A toy robot's arm swings on a nylon journal that leaves the torso through its side. Design the bearing that sits in that hole and covers its edge. Each robot has two, so 40,000 a year.

Measure inward along the swing axis from the centre of the shoulder ball:
- The journal is 14 mm across and runs inward from 6.3 mm. There the ball steps up to 17.2 mm across.
- The torso's outer face lies about 11 mm in, and its wall is 1.8 mm thick. The hole is 18.15 mm across with flats 16.75 mm apart, facing front and rear. The torso closes round it in two halves, from front and rear.
- Deeper in, a rib of the torso lies in a groove of the journal, 10.6 mm across. The rib is 1.7 mm thick, with its middle 16.2 mm in, and keeps the arm from being pulled out.

The arm swings through 180°, at up to 180°/s. Held out sideways with 20 g in the hand, it loads the bearing with about 0.07 N m. It is used indoors, with a little grease.

The bearing must stay still while the arm turns, and the load is small, so ABS against the nylon journal will do. It is injection-moulded, with the core forming the bore and the hollow.

The bore is 14.2 mm at its outer end and opens to 14.36 mm inside, for the core's draft. That gives the journal 0.2 to 0.36 mm of play over 7 mm of length. The collar itself sits in the 1.8 mm torso wall with 0.15 mm of play, so it can rock there, and its length alone does not hold the arm's tilt. The collar and the torso's rib hold it together. The wall's middle is about 12 mm in and the rib's 16.2 mm, so each takes about 0.07 / 0.0042 = 17 N. That is under 1 N/mm² on the ABS.

The spigot is 18 mm across with flats 16.6 mm apart. They match the flats in the hole, so the collar cannot turn with the arm.

Outside, a flange 28.6 mm across covers the hole. It ends 6.4 mm from the ball's centre, 0.1 mm short of the ball's step. Solid, it would be 4.6 mm thick and would sink in moulding, so it is hollowed from behind to a face and rim about 1.4 mm thick.

The part in CadQuery (millimetres):

```python
"""Shoulder collar. Z outward along the swing axis, from the ball's centre."""

import math
import cadquery as cq

DRAFT = 0.6
JOURNAL_D = 14
SHOULDER_COLLAR_D, SHOULDER_COLLAR, SHOULDER_SPIGOT_D, SHOULDER_FLATS = 28.6, (-11, -6.4), 18, 16.6


def tan(a):
    return math.tan(math.radians(a))


r, (z0, z1), spigot, inner = SHOULDER_COLLAR_D / 2, SHOULDER_COLLAR, SHOULDER_SPIGOT_D / 2, JOURNAL_D / 2 + 0.1
piece = (
    cq.Workplane("XZ")
    .polyline([
        (inner + 0.3, z0 - 2.8), (spigot - 0.35, z0 - 2.8), (spigot - 0.05, z0 - 2.4), (spigot, z0),
        (spigot + 1, z0), (spigot + 1.05, z1 - 1.4),
        (r - 1.6, z1 - 1.4),
        (r - 1.4, z0), (r, z0), (r - 0.2, z1), (inner, z1), (inner + 0.08, z0 - 2.4),
    ])
    .close()
    .revolve(360, (0, 0), (0, 1))
    .faces(">Z").edges(cq.selectors.RadiusNthSelector(-1)).fillet(1.4)
)

flat = (
    cq.Workplane("XZ")
    .polyline([
        (SHOULDER_FLATS / 2, z0), (9.5, z0),
        (9.5, z0 - 3), (SHOULDER_FLATS / 2 - 3 * tan(DRAFT), z0 - 3),
    ])
    .close()
    .extrude(9, both=True)
)

result = piece.cut(flat).cut(flat.mirror("YZ"))
```
